Hollow shaft that carries the wrist's bending drive through a robot's forearm. Distances run back from the wrist centre, in mm.

- Front: bevel gear, bore 28, keyway 8 wide, hub ending at 58. Behind it a 30 × 47 × 13 bearing, from 59.5 to 72.5, locates the shaft both ways.
- Rear: spur wheel, bore 28, 14 wide, keyway 4 wide, from 872 to 886. A needle bearing, bore 30, runs on the shaft at 839.
- Three seal lips for 30 mm run at about 80, 306 and 418. The shaft is pushed through them.
- Inside: a 12 mm shaft at another speed. Its ball bearings (21 outside, 5 wide) sit in the ends, the front one from 32 to 37, the rear one from 885 to 890, with a wave spring (20.5 outside, 1.5 high) between its front face and the seat's shoulder. Two needle cups (18 outside, 16 long) are centred at 234 and 688.
- The tube around it has a 34 bore.
- 12 N m, 2,540 rpm, grease at both ends; 120 a year.

Needles and seal lips run straight on this shaft, so it is hardened, ground hollow shafting, 30 mm outside and 858 mm long, turned at its ends.

Torque hardly matters: 12 N m gives 11 MPa in the 21.8/18.2 mm ring under the front keyway. Whirling does. Over the 773 mm between its bearings, a 30/17 mm tube with the inner shaft's weight whirls near 6,300 rpm, well above 2,540.

The ends drop to 28 mm for wheel and gear. At the rear a 4 mm long taper leads from 28 to 30 mm, so the shaft opens the seal lips without cutting them.

Inside, 18.2 mm bores run 194 mm in from each end. The needle cups slide through them freely and grip only in their own 18 mm seats. Ring grooves on both sides of the bearing and of the wheel fix them, so no shoulder is needed and the shaft passes its seals from one end.

The model, in build123d:

```python
"""Bend shaft, along z from its rear end, 890 behind the wrist centre, toward the wrist: z is 890 less the brief's distance."""

from collections import namedtuple
from functools import cache
from build123d import *

X = Vector(1, 0, 0)
Z = Vector(0, 0, 1)
SUBTRACT = Mode.SUBTRACT


def frame(origin, z, x):
    return Location(Plane(origin=origin, x_dir=x, z_dir=z))


LEAD_IN = 0.5
FIT = 0.04
Key = namedtuple("Key", "w h length t1 t2")  # DIN 6885 A
KEY = Key(4, 4, 12, 2.5, 1.8)
MITRE_KEY = Key(8, 5, 16, 3.1, 2)
Clip = namedtuple("Clip", "d t groove slot width")  # DIN 471 and DIN 472
CLIP_28 = Clip(28, 1.5, 26.6, 1.6, 3.2)
CLIP_30 = Clip(30, 1.5, 28.6, 1.6, 3.5)
SNAP_RING = Clip(28, 1.5, 27.2, 1.6, 2.3)  # type SW, without lugs
Ring = namedtuple("Ring", "bore d w")  # bearings and lip seals
B6801 = Ring(12, 21, 5)
B3906 = Ring(30, 47, 13)
B6003 = Ring(17, 35, 10)
B6907 = Ring(35, 55, 10)
STEADY = Ring(12, 18, 16)
WAVE_SPRING = Ring(17, 20.5, 1.5)
Turned = namedtuple("Turned", "start outside inside grooves", defaults=((), ()))
FOREARM = 1050
GEARBOX_REAR = 141
PLATE_T, BEND_PAD, TURN_PAD = 13, 31, 62
GEAR_W = 14
Stage = namedtuple("Stage", "pinion wheel angle plane servo")
ROLL_STAGE = Stage(45, 63, 124, 185, GEARBOX_REAR - PLATE_T)
BEND_STAGE = Stage(36, 42, 220, 164, GEARBOX_REAR - PLATE_T - BEND_PAD)
TURN_STAGE = Stage(33, 37, 14, 144, GEARBOX_REAR - PLATE_T - TURN_PAD)
Mitre = namedtuple("Mitre", "module teeth face bore hub hub_end nose end key key_at screw_at")
BIG_MITRE = Mitre(2, 28, 10, 28, 40, 55, B6907.bore, 58, MITRE_KEY, 48, 39)
SMALL_MITRE = Mitre(1.5, 24, 7, 12, 24, 31, B6003.bore, 32, KEY, 24, 26)
SHAFT_BEARING = BIG_MITRE.end + SNAP_RING.t
SHAFT_TAIL = 4
ROLL_SHAFT_START, BEND_SHAFT_START, TURN_SHAFT_START = (stage.plane - SHAFT_TAIL for stage in (ROLL_STAGE, BEND_STAGE, TURN_STAGE))
BEND_SHAFT_LENGTH, BEND_SHAFT_BORE = FOREARM - SMALL_MITRE.end - BEND_SHAFT_START, 17
BEND_CONE, BEND_JOURNAL_END = (21, 25), FOREARM - SHAFT_BEARING - BEND_SHAFT_START  # a cone of 14 degrees leads it into its three seals
STEADY_DEPTH, STEADY_WAY = 194, 18.2  # from each end to a needle bearing, and the bore that it passes
BEND_SHAFT = Turned(0, [(BIG_MITRE.bore - FIT, BEND_CONE[0]), (B3906.bore, BEND_CONE[1], BIG_MITRE.bore - FIT), (B3906.bore, BEND_JOURNAL_END),
                        (BIG_MITRE.bore - FIT, BEND_SHAFT_LENGTH)],
                    [(B6801.d, B6801.w + WAVE_SPRING.w), (BEND_SHAFT_BORE, BEND_SHAFT_LENGTH - B6801.w), (B6801.d, BEND_SHAFT_LENGTH)],
                    [(CLIP_28.groove, SHAFT_TAIL - CLIP_28.slot, CLIP_28.slot), (SNAP_RING.groove, SHAFT_TAIL + GEAR_W, SNAP_RING.slot),
                     (CLIP_30.groove, BEND_JOURNAL_END - B3906.w - CLIP_30.slot, CLIP_30.slot), (SNAP_RING.groove, BEND_JOURNAL_END, SNAP_RING.slot)])
WHEEL_KEY = SHAFT_TAIL + GEAR_W / 2
BEND_KEYS = [(WHEEL_KEY, BIG_MITRE.bore, KEY), (FOREARM - BIG_MITRE.key_at - BEND_SHAFT_START, BIG_MITRE.bore, MITRE_KEY)]


def outline(*corners):
    """A polygon in XY; a corner (x, y, r) is rounded."""
    points = [c[:2] for c in corners]
    if sum(a[0] * b[1] - a[1] * b[0] for a, b in zip(points, points[1:] + points[:1])) < 0:
        points.reverse()
    with BuildSketch() as sketch:
        Polygon(*points, align=None)
        for x, y, r in (c for c in corners if len(c) > 2):
            fillet(sketch.vertices().sort_by_distance((x, y, 0))[0], r)
    return sketch.sketch


def oblong(x0, x1, y0, y1, r=0):
    return outline(*[(x, y, r) if r else (x, y) for x, y in ((x0, y0), (x1, y0), (x1, y1), (x0, y1))])


def spun(*corners):
    """A solid of revolution about z from its half section (r, z)."""
    with BuildPart() as solid:
        revolve(Plane.XZ * outline(*corners), Axis.Z)
    return solid.part


def contour(start, steps, sense):
    """(r, z) along the outside (sense 1) or the inside (-1) of a turned piece, with a lead-in on each standing edge."""
    points, z, last = [], start, None
    for d, end, *taper in steps:
        r = (taper[0] if taper else d) / 2
        rise = LEAD_IN * 4 if last is None else sense * (r - last)
        lead = min(LEAD_IN, 0.6 * abs(rise)) if abs(rise) > 0.1 else 0
        if rise > 0.1:
            points += [(r - sense * lead, z), (r, z + lead)]
        elif rise < -0.1:
            points[-1:] = [(last, z - lead), (last - sense * lead, z), (r, z)]
        elif rise > 0:
            points.append((r, z + LEAD_IN))
        elif rise:
            points[-1:] = [(last, z - LEAD_IN), (r, z)]
        points.append((d / 2, end))
        z, last = end, d / 2
    return points[:-1] + [(last, z - LEAD_IN), (last - sense * LEAD_IN, z)]


def diameter_at(steps, z):
    return next(step[0] for step in steps if step[1] > z)


def is_inside(piece, groove):
    return groove[0] < diameter_at(piece.outside, groove[1]) - 4


def turned(piece):
    """The half section of a turned piece, ready to revolve about z."""
    outside = contour(piece.start, piece.outside, 1)
    inside = contour(piece.start, piece.inside, -1) if piece.inside else [(0, piece.start), (0, outside[-1][1])]
    with BuildSketch() as section:
        add(outline(*outside, *inside[::-1]))
        for groove in piece.grooves:
            d, z, width = groove
            add(oblong(d / 2, d / 2 + (-2 if is_inside(piece, groove) else 2), z, z + width), mode=SUBTRACT)
    return Plane.XZ * section.sketch


def cut(cutter, place=Location(), points=((0, 0),)):
    """Takes the cutter away at each point of a face whose z looks out of the piece."""
    with Locations(*[place * Pos(*p) for p in points]):
        add(cutter, mode=SUBTRACT)


@cache
def hole(d, depth, above=0):
    return spun((0, above), (d / 2, above), (d / 2, -depth), (0, -depth))


def key_place(z, d, key=KEY):
    """The floor of a keyway on the +x side of a shaft along z."""
    return frame((d / 2 - key.t1, 0, z), X, Z)


def keyway(key=KEY):
    with BuildPart() as slot:
        with BuildSketch():
            SlotOverall(key.length, key.w)
        extrude(amount=key.h)
    return slot.part


FLIP = Rot(180, 0, 0)


def shaft(piece, keys):
    with BuildPart() as keyed:
        revolve(turned(piece), Axis.Z)
        for z, d, size in keys:
            cut(keyway(size), key_place(z, d, size))
    return keyed.part


BEND_SHAFT_ENDS = [FLIP, Pos(0, 0, BEND_SHAFT_LENGTH)]

with BuildPart() as tube:
    add(shaft(BEND_SHAFT, BEND_KEYS))
    for end in BEND_SHAFT_ENDS:
        cut(hole(STEADY_WAY, STEADY_DEPTH), end)
        cut(hole(STEADY.d, STEADY_DEPTH + STEADY.w), end)

result = tube.part
```
